Operators change fibre spools several times a day, with gloves and without tools. Design the piece that clamps the spool on its spindle.

The spindle is steel with an M8 thread. A fixed cone behind the spool centres one end; your piece centres and presses the other. Bores run from 12 to 22 mm. The motor turns the spool with up to 0.6 N·m, and the spool must not slip; assume 0.2 for friction and that both ends share the work. Beyond the widest spool, 30 mm of spindle is left.

It is handled in a clean room, so no sharp edges and no coating that flakes. 12 a year.

Hand force has to be enough. On the smallest bore, each 45° cone turns 300 N into 0.2 x 300 x 6 / 0.707 = 0.5 N·m. The fixed cone carries all of that, but the nut only what its thread holds. When the spool's drag unscrews it, that is 300 x 3.6 x (0.23 - 0.055) = 0.19 N·m, so the two carry 0.7 N·m against 0.6. Tightening to 300 N takes the same 0.5 N·m at the nut's own cone and about 0.3 N·m in the thread, or 70 N at the rim of a 24 mm grip. That is hard work in gloves, and little less will do: 0.6 N·m needs 300 x 0.6 / 0.7, or about 260 N of pressing, which still takes about 60 N at that rim. A 40 mm grip brings this down to 60 x 24 / 40, or about 36 N.

The cone therefore runs from 10 to 24 mm over 7 mm and covers all bores. Behind it is a knurled grip, 40 mm across and 9 mm long, with both edges chamfered. On a 22 mm bore, its face stays 1 mm clear of the spool.

The M8 thread goes through all 16 mm, two diameters, because aluminium is the softer side of a thread in daily use. The whole piece fits in the 30 mm of free spindle.

It is turned, knurled and tapped from 6061-T6 bar, parted off, faced and anodised.

CAD program (CadQuery, mm):

```python
"""Reel nut. Knurled."""

import cadquery as cq

BREAK = 0.5
CONE_D, CONE_TIP, CONE_L, REEL_NUT_L = 24, 10, 7, 16  # two cones centre and clamp spools with bores of 12 to 22, up to 100 wide
GRIP_D = 40  # wider than the cone, for gloved hands
REEL_THREAD = 8

cone = cq.Workplane(obj=cq.Solid.makeCone(CONE_TIP / 2, CONE_D / 2, CONE_L))

result = (
    cq.Workplane("XY")
    .workplane(offset=CONE_L)
    .circle(GRIP_D / 2)
    .extrude(REEL_NUT_L - CONE_L)
    .edges("%CIRCLE")
    .chamfer(BREAK)
    .union(cone)
    .faces(">Z")
    .workplane(origin=(0, 0, REEL_NUT_L))
    .hole(REEL_THREAD)
)
```
